Each end of a welding transformer's two primary coils, live at up to 380 V, has to be brought out to a terminal, 240 times a year; it carries 105 A while welding, which heats like 74 A without a break. The winding's 10 x 4 mm copper strip ends on top of the coil, 188 mm from the centre of the terminal's M8 bolt and level with the terminal's seat. On the way an insulating wall stands 6 mm to one side of the line between them and ends 81 mm short of the bolt, the next terminal is 35 mm away, and a cable's ring terminal or a copper link is clamped on top, in air that may carry dust and drips.

Strip end and terminal lie at one height, so a flat piece is enough and nothing needs bending. I cut it by laser from 4 mm ETP copper, as thick as the winding's strip, to which it is brazed.

Over the coil it is 10 mm wide. That leaves 1 mm to the insulating wall; the terminal's width of 20 mm would run into it. The section is 40 mm2, and 74 / 40 = 1.9 A/mm2 keeps it cool.

Only past the wall does it widen, to a 20 mm pad with a 9 mm hole for the M8 bolt. Beside the hole (20 - 9) x 4 = 44 mm2 remain, so the current finds no narrower place there. Between neighbouring pads 15 mm stay free.

Dust and drips could bridge bare copper to whatever lies near, so the lead is coated with epoxy, over the braze as well. The pad alone stays bare, for contact.

The part in CadQuery (millimetres):

```python
"""Coil lead. Brazed to the end of a coil's strip, and coated with epoxy over the braze and as far as its pad; zero at its terminal."""

import cadquery as cq

CLEARANCE = {3: 3.4, 4: 4.5, 5: 5.5, 6: 6.6, 8: 9, 10: 11, 12: 13.5}
LIMB = 120
YOKE = 60
WINDOW = (130, 75)
CORE_HALF = LIMB / 2 + WINDOW[1] + YOKE
FRAME_BAR = CORE_HALF + 18
STRIP = (10, 4)


def symmetric(half):
    """An outline from its right half."""
    return half + [(-u, v) for u, v in half[::-1]]


wide, thick = STRIP
half = [(wide / 2, 25 - FRAME_BAR), (wide / 2, -20), (10, -12), (10, 10)]

result = (
    cq.Workplane("XY")
    .polyline(symmetric(half))
    .close()
    .extrude(thick)
    .edges("|Z")
    .edges(cq.selectors.BoxSelector((-11, -21, -1), (11, -11, thick + 1)))
    .fillet(4)
    .edges("|Z")
    .edges(">Y")
    .fillet(5)
    .faces(">Z")
    .workplane(origin=(0, 0, 0))
    .hole(CLEARANCE[8])
)
```
